Behind the front of a film or foil dispenser, this part carries a cutter cap along a slot for 325 mm and must neither fall out nor jam when the thumb pushes the cap 51 mm below the slot. From the slot's middle at the front plane, the slot is 6 mm high through a bar 9 mm deep, and a channel open to the back lies 6 to 16.3 mm down; a full roll comes to 12.6 mm back, and other parts begin 18.8 mm down. The cap takes two 2.2 × 19 mm pan-head screws, 14 mm apart, driven from behind into bosses that start 1 mm in front; the bars are ABS, the push is up to 5 N, and two per dispenser make 200,000 a year.

Jamming decides the shape. Guided by a 20 mm neck alone, a push 51 mm away locks at a friction coefficient of 20 / (2 × 51) = 0.20. I put two skids in the lower channel, 42 mm over both and only 40 mm from the push, which raises the limit to 0.52. Acetal on ABS stays well below that.

- **Foot:** 42 mm wide and 2.5 mm thick, it lies behind the bars and can't pass the slot.
- **Neck:** 20 × 5.4 mm, it clears the slot by 0.3 mm above and below, so the skids do the guiding. It reaches 1 mm past the front to meet the cap.
- **Screw holes:** 2.6 mm, with counterbores 1.3 mm deep. The heads then stand only 0.5 mm proud and miss the roll.

It is injection moulded, with a core between the screw holes to keep the neck's walls even.

The model, in OpenSCAD:

```openscad
// Runner. Its foot lies behind the bars and its neck carries the cap; two skids far apart run between the lower bar's ribs, near the blade.

$fn = 96;

DRAFT = 0.5;
SLOT_H = 6;
BAR_DEPTH = 9;
RIB_T = 2.5;
GUIDE_DROP = 16.3;
SKIN = 0.4;
TAPE = 0.1;
SINK = SKIN + TAPE;
BOSS_X = 7;
BOSSES = [[-BOSS_X, 0], [BOSS_X, 0]];
CLEAR_D = 2.6;
HEAD_ROOM = 4.6;  // counterbores keep their heads off a full roll
HEAD_SINK = 1.3;
NECK_W = 20;
NECK_H = 5.4;
NECK_IN = 1;
NECK_WALL = 1.5;
SKID = 3;
SLIDE_PLAY = 0.15;  // play: a side
FOOT_W = 42;
FOOT_DROP = 18.4;
FOOT_T = 2.5;
FOOT_Y = BAR_DEPTH + SLIDE_PLAY;

EPS = 0.01;

// A centred rectangle with round corners.
module rounded(width, height, radius) {
    offset(r = radius)
        square([width - 2 * radius, height - 2 * radius], center = true);
}

// A drafted pin from z = start to z = end, with its nominal radius at z = 0.
module drafted_pin(radius, start, end) {
    translate([0, 0, start])
        cylinder(
            h = end - start,
            r1 = radius - start * tan(DRAFT),
            r2 = radius - end * tan(DRAFT)
        );
}

// A drafted block with round corners, with its nominal size at z = 0.
module drafted_block(width, height, radius, start, end) {
    hull()
        for (x = [-1, 1], y = [-1, 1])
            translate([x * (width / 2 - radius), y * (height / 2 - radius), 0])
                drafted_pin(radius, start, end);
}

// Stands a shape on the plane at y, rising towards the front (-y).
module facing_front(y) {
    translate([0, y, 0])
        rotate([90, 0, 0])
            children();
}

// The two counterbored screw holes, and a core between them.
module runner_hollow() {
    depth = FOOT_Y + FOOT_T + NECK_IN;
    facing_front(FOOT_Y + FOOT_T) {
        drafted_block(
            2 * BOSS_X - HEAD_ROOM - 2 * NECK_WALL, NECK_H - 2 * NECK_WALL, 0.5,
            -EPS, depth + EPS
        );
        for (p = BOSSES)
            translate(p) {
                drafted_pin(CLEAR_D / 2, -EPS, depth + EPS);
                drafted_pin(HEAD_ROOM / 2, -EPS, HEAD_SINK);
            }
    }
}

foot_top = SLOT_H / 2 + SINK + RIB_T;

module foot() {
    facing_front(FOOT_Y)
        translate([0, (foot_top - FOOT_DROP) / 2, -FOOT_T])
            linear_extrude(height = FOOT_T)
                rounded(FOOT_W, foot_top + FOOT_DROP, 2);
}

top = -SLOT_H / 2 - SINK - RIB_T;
skid_x = (FOOT_W - SKID) / 2;
skid_z = (top - GUIDE_DROP) / 2;

module skids() {
    facing_front(FOOT_Y)
        for (x = [-skid_x, skid_x])
            translate([x, skid_z, -EPS])
                linear_extrude(height = SKID + EPS)
                    rounded(SKID, GUIDE_DROP + top - 0.2, 1);
}

module neck() {
    facing_front(FOOT_Y)
        drafted_block(NECK_W, NECK_H, 1, -EPS, FOOT_Y + NECK_IN);
}

difference() {
    union() {
        foot();
        skids();
        neck();
    }
    runner_hollow();
}
```
